- Cross rib near each end of a lifting deck; the same piece serves front and rear. 60 a year.
- It fits between two long beams whose facing sides are 650 mm apart, directly under the deck plate.
- Two lengthwise bars, 20 mm thick and 50 mm deep, meet it 80 mm to each side of the middle.
- At the rear it also carries two hinge forks, about 272 mm to each side of the middle. Their roots cover 9 to 80 mm below the plate.
- Each fork's pin lies 100 mm ahead of the rib's centre plane and pushes up with as much as 7 kN.
- Indoors, painted after welding.

The rear forks set the size, because their pins stand well ahead of the rib and twist it: 7 kN x 100 mm = 0.7 kN m at each fork. The forks sit close to the beams, so most of that twist leaves through a short piece of rib.

An 80 x 20 mm flat in S355 sees 0.7 kN m / (0.282 x 80 x 20²) = 78 MPa of shear, well below the roughly 200 MPa at which it would yield. The 80 mm height also backs the fork's root down to its lower edge, so the whole root can be welded.

The rib is a straight cut from flat bar, 650 mm long, with no holes. The front one carries no forks and could be lighter, but a second size isn't worth keeping for 30 pieces a year.

CAD program (build123d, mm):

```python
"""End rib, drawn lying flat: x runs across the deck, y points up from the rib's mid-height (the deck plate is at y = 40), z is its thickness."""

from build123d import *

SEAM_X = 365  # from the carrier's middle to the outside of its frame
SKIRT_H = 80
END_RIB_T = 20
SIDE_T = 10
WELL_X = SEAM_X - SIDE_T
ARM_T = 25
FINGER_GAP = 30  # EN 1570-1: between the arms, and from them to tracks and cylinders
TRACK_W = 40
DECK_TRACK_W = 65
OUTER_X = WELL_X - TRACK_W - FINGER_GAP - ARM_T  # the arms' inboard faces
INNER_X = OUTER_X - FINGER_GAP - ARM_T
DECK_BEAM_X = INNER_X + ARM_T + FINGER_GAP + DECK_TRACK_W
LOW = (Align.CENTER, Align.CENTER, Align.MIN)
length = 2 * DECK_BEAM_X
height = SKIRT_H
t = END_RIB_T

with BuildPart() as bar:
    Box(length, height, t, align=LOW)

result = bar.part
```
